This shaft joins bell and propeller in a small brushless motor that turns clockwise, seen from above, at up to 20,000 rpm. Peak torque is 0.055 N m, and the propeller pulls upward with 5 N.

Heights are in mm from the lower bearing's bottom face. Two 683 ball bearings (3 × 7 × 3) sit at 0 to 3 and 8.5 to 11.5. Their inner rings are 4.3 mm across, and the shields start at 4.5 mm. No press force may pass through the balls, and the bell must come out for service. A 0.3 mm shim and a DIN 6799 2.3 clip go under the lower bearing; end play is to be 0.1.

The bell's cap has a 5.00 mm H7 bore from 12.6 to 16.5 and drives the shaft. The propeller, threaded M5 × 0.8, sits on the cap at 16.5 and must not work loose. Its thread is 8.6 mm deep. Nothing may go below −2.5. We make 24,000 a year.

Running fits and a clip groove on a 3 mm journal call for hard steel, so it's turned from stainless 420, hardened and ground.

The journal is 2.99 mm and slides through both inner rings by hand. A shoulder of 4.2 mm rests on the upper ring and clears the shield. The groove's lower face at −1 puts the clip's top at −0.4, under a shim that ends at −0.3: that gives the 0.1 of play.

Above the bearings, a 6.5 mm collar stops the cap at 12.6. The seat is 5.02 mm and is pressed into the cap before the bell meets the bearings, so the balls feel nothing.

The M5 thread starts at 17.7, after a relief of 3.9 mm, and ends at 24.5. It's left-hand, because the propeller's drag then tightens it. At the relief the torque gives 16 × 55 / (π × 3.9³) = 4.7 MPa.

The part in CadQuery (millimetres):

```python
"""Motor shaft CW. M5 x 0.8 for the propeller: right-hand on anticlockwise motors, left-hand on clockwise ones."""

import cadquery as cq

BASE_H = 11.5
BEARING_BORE = 3
CAP_UNDER = 12.6
CAP_HUB_TOP = 16.5
SHAFT_D = BEARING_BORE - 0.01  # slides through both bearings by hand
SHAFT_END = -2
SHAFT_TIP = 24.5
THREAD_D = 5
THREAD_Z = 17.7
RELIEF_D = 3.9
SHAFT_SEAT_D, COLLAR_D, COLLAR_Z, NECK_D = 5.02, 6.5, 11.9, 4.2
CLIP_T = 0.6
GROOVE_D = 2.3
GROOVE_Z = -1


def turned(profile):
    """A profile of (radius, z) revolved about z."""
    return cq.Workplane("XZ").polyline(profile).close().revolve(360, (0, 0), (0, 1))


def shaft_profile():
    r, thread, groove = SHAFT_D / 2, THREAD_D / 2, GROOVE_D / 2
    return [(0, SHAFT_END), (r - 0.3, SHAFT_END), (r, SHAFT_END + 0.3), (r, GROOVE_Z), (groove, GROOVE_Z), (groove, GROOVE_Z + CLIP_T + 0.05), (r, GROOVE_Z + CLIP_T + 0.05),
            (r, BASE_H), (NECK_D / 2, BASE_H), (NECK_D / 2, COLLAR_Z), (COLLAR_D / 2, COLLAR_Z), (COLLAR_D / 2, CAP_UNDER), (SHAFT_SEAT_D / 2, CAP_UNDER),
            (SHAFT_SEAT_D / 2, CAP_HUB_TOP - 0.7), (RELIEF_D / 2 + 0.4, CAP_HUB_TOP - 0.3), (RELIEF_D / 2, CAP_HUB_TOP - 0.3), (RELIEF_D / 2, THREAD_Z), (thread, THREAD_Z),
            (thread, SHAFT_TIP - 0.6), (thread - 0.6, SHAFT_TIP), (0, SHAFT_TIP)]


result = turned(shaft_profile())
```
